- Carries the drive along a toy's gearbox to the gear on the wheel axle, at about 195 rpm.
- Turns on a 1.5 mm steel pin, 9 mm below the wheel axis. Positions run outward from the toy's middle; free length 6.9 to 21 mm.
- Driven by an 8-tooth PA6 pinion (module 0.5, 20 degrees, shift +0.4) at 6.3 to 10.1.
- Drives a 26-tooth PA6 gear (shift −0.3) at 16 to 19.8, which moves outward by 0.5 when its clutch slips. Both mates turn on the wheel axis.
- Between them on that axis: a bearing rib at 10.3 to 13.6, reaching to 6.2 mm from the pin, and a disc 9.6 mm across at 13.9 to 16.
- Most torque: 60 mN m at the driven gear.
- Greased; 400,000 a year.

This gear bridges 13.6 mm, so it is two rows of teeth joined by a neck. The neck is 6.3 mm across and passes the disc with 9 − 4.8 − 3.15 = 1.05 mm to spare.

On 9 mm centres the mates call for 28 teeth at the inner end and 10 at the outer. The 10-tooth row carries the most load: 60 mN m / 6.5 mm = 9.2 N. Over 3.8 x 0.5 mm, with a form factor of about 0.25, that is 19 MPa, which acetal bears. Acetal also runs well against the PA6 of both mates.

The small row reaches from 15.5 to 20.7, so the driven gear stays fully in mesh when its clutch pushes it out to 20.3. The large row is 2.8 mm wide and lies within its pinion's length.

The gear is injection moulded with teeth and bore in one half of the tool. The bore is 1.62 mm, and 0.5 mm of end play remains.

CAD program (FreeCAD, mm):

```python
"""Third gear."""

import math
import FreeCAD as App
import Part
from FreeCAD import Vector

DRAFT = 0.6
UP = Vector(0, 0, 1)
MODULE = 0.5
BACKLASH = 0.14
WHEEL = (28, -0.4)
LAST_PINION = (10, 0.3)
PIN_D = 1.5
PIN_PLAY = 0.12
THIRD_X = (7.1, 9.9, 15.5, 20.7)


def slope(angle):
    return math.tan(math.radians(angle))


def post(tip, way, long, d, draft=DRAFT):
    """A boss or a hole, d across at its tip, that widens along way."""
    if not draft:
        return Part.makeCylinder(d / 2, long, tip, way)
    return Part.makeCone(d / 2, d / 2 + long * slope(draft), long, tip, way)


def bore(low, high, d, lead=0.2):
    """A hole along z with a lead-in at each end."""
    return post(Vector(0, 0, low), UP, high - low, d, 0).multiFuse([
        post(Vector(0, 0, low), UP, lead, d + 2 * lead, -45),
        post(Vector(0, 0, high), -UP, lead, d + 2 * lead, -45),
    ])


def spline(points):
    curve = Part.BSplineCurve()
    curve.interpolate(points)
    return curve.toShape()


def tooth_outline(teeth, shift, gap_first=False):
    """An involute gear of 20 degrees with a tooth, or a gap, on its x axis."""
    angle, pitch_r = math.radians(20), MODULE * teeth / 2
    base, root, tip = pitch_r * math.cos(angle), pitch_r + MODULE * (shift - 1.25), pitch_r + MODULE * (shift + (0.9 if shift > 0 else 0.95))
    involute = lambda a: math.tan(a) - a
    thick = MODULE * (math.pi / 2 + 2 * shift * math.tan(angle)) - BACKLASH * (0.3 if shift > 0 else 0.7)
    half = lambda r: thick / (2 * pitch_r) + involute(angle) - involute(math.acos(min(base / r, 1)))
    spot = lambda r, a: Vector(r * math.cos(a), r * math.sin(a), 0)
    radii = [root, *[base + (tip - base) * f for f in (0.02, 0.2, 0.45, 0.72, 1)]]
    edges, step = [], 2 * math.pi / teeth
    for k in range(teeth):
        middle = (k + gap_first / 2) * step
        rising, falling = ([spot(r, middle + side * half(r)) for r in radii] for side in (-1, 1))
        edges += [spline(rising), Part.LineSegment(rising[-1], falling[-1]).toShape(), spline(falling),
                  Part.Arc(falling[0], spot(root, middle + step / 2), spot(root, middle + step - half(root))).toShape()]
    return Part.Face(Part.Wire(edges))


def toothed(gear, low, high):
    outline = tooth_outline(*gear, gap_first=gear[1] < 0)
    return outline.translated(Vector(0, 0, low)).extrude(UP * (high - low))


inner, step, neck, outer = THIRD_X
gear = toothed(WHEEL, inner, step).multiFuse([
    post(Vector(0, 0, neck), -UP, neck - step, 6.3),
    toothed(LAST_PINION, neck, outer),
])
gear = gear.cut(bore(inner, outer, PIN_D + PIN_PLAY))

result = gear.removeSplitter()
Part.show(result)
```
